Stops a robot's cross carriage at each end of its beam, and holds the beam's covers. In mm: d inward from the beam's end, f forward from its web, h from its mid-height. The two ends are mirror images.

- Web: holes for M5 at d 12, h ±14.
- The beam's front channel is 92 high and 34 deep.
- Buffer, M4 stud, on the inner side at f 31, h 0. A runaway carriage pushes it outward with 700 N.
- Front cover: rests at f 37, M4 screws at d 8, h ±15; it curls back to f 35.2 between h 32.5 and 37, above and below.
- End cap: M3 screws at f 5 and 18, h ±42.
- A bolt head, 10 across, stands on the channel's floor at d 14, f 20, up to h −40.
- The buffer's foot stands at d 24; 600 a year.

The crash load decides how this block is held. 700 N acts 31 mm in front of the web and tips the block about its outer edge, 12 mm from the M5 bolts. That makes 700 x 31 / 12 = 1,800 N, or 900 N a bolt, easily held by M5 threads 10 mm deep. The thin end cap need not carry it.

It is milled from 6061-T6 plate, 24 mm thick, and 91.4 mm high to slide into the 92 mm channel. In the middle it steps 3 mm forward to meet the cover, and the step slopes back before the cover's curled edges.

A pocket 8 mm deep clears the bolt head on the channel's floor. I cut it at top and bottom alike. The block is then symmetric about mid-height, and one part fits both ends when turned over.

CAD program (CadQuery, mm):

```python
"""Beam end block. In the brief's terms x = -d, y = 434 - f and z = h: the beam's end is at x = 0, the web's face at y = 434, and forward is -Y."""

import cadquery as cq


def pair(half, middle=0):
    return middle - half, middle + half


PITCH = {3: 0.5, 4: 0.7, 5: 0.8, 6: 1, 8: 1.25}
BASE_HALF = 323
BED_T = 8
COLUMN_W = 34
COLUMN_Y = 450
COLUMN_X, COLUMN_PORTS = BASE_HALF + COLUMN_W / 2, (-36, 0, 36)
BEAM_HALF_H = 49
BEAM_FRONT = 400
BEAM_HALF = 354
BEAM_LIP = 3
BEAM_WEB_BACK = 442
BEAM_WEB = BEAM_WEB_BACK - BED_T
BEAM_COVER_Y, BEAM_COVER_T, BEAM_BLOCK_T, BEAM_COVER_SCREW_X, BEAM_COVER_SCREW_Z = 393, 4, 24, 346, pair(15)
CAP_BLOCK_HOLES = [(y, z) for y in (416, 429) for z in pair(42)]
BLOCK_BOLT_X = BEAM_HALF - BEAM_BLOCK_T / 2
BLOCK_BOLT_Z = pair(14)


def tapped(plane, origin, points, m, depth):
    """A blind thread, drilled three pitches deeper."""
    thread = cq.Workplane(plane, origin=origin).pushPoints(points).circle(m / 2).extrude(-depth)
    drill = (
        cq.Workplane(plane, origin=origin)
        .pushPoints(points)
        .circle((m - PITCH[m]) / 2)
        .extrude(-(depth + 3 * PITCH[m]))
    )
    return thread.union(drill)


lip, face = BEAM_HALF_H - BEAM_LIP - 0.3, BEAM_COVER_Y + BEAM_COVER_T
notch = COLUMN_Y + COLUMN_PORTS[0]


def at_bend(edge):
    return abs(abs(edge.Center().z) - 33) < 0.01


half = [(BEAM_WEB, lip), (BEAM_FRONT, lip), (BEAM_FRONT, 33), (face, 29)]
end = (
    cq.Workplane("YZ", origin=(-BEAM_BLOCK_T, 0, 0))
    .polyline(half + [(y, -z) for y, z in reversed(half)])
    .close()
    .extrude(BEAM_BLOCK_T)
)
end = end.edges("|X").filter(lambda e: not at_bend(e)).fillet(1)
end = end.edges("|X").filter(at_bend).fillet(4)

end = end.cut(tapped("YZ", (0, 0, 0), CAP_BLOCK_HOLES, 3, 6))
end = end.cut(
    tapped("XZ", (0, face, 0), [(BEAM_COVER_SCREW_X - BEAM_HALF, z) for z in BEAM_COVER_SCREW_Z], 4, 9)
)
end = end.cut(tapped("ZY", (-BEAM_BLOCK_T, 0, 0), [(0, BEAM_FRONT + 3)], 4, 6))
# these bolts lead a crash into the web
end = end.cut(
    tapped("ZX", (0, BEAM_WEB, 0), [(z, BLOCK_BOLT_X - BEAM_HALF) for z in BLOCK_BOLT_Z], 5, 10)
)

for side in (-1, 1):  # room for the head of the column's front bolt
    end = end.cut(
        cq.Workplane("YZ", origin=(-BEAM_BLOCK_T, notch, side * lip))
        .rect(16, 16)
        .extrude(COLUMN_X - BEAM_HALF + 5.2 + BEAM_BLOCK_T)
        .edges("|X")
        .fillet(4)
    )

result = end
```
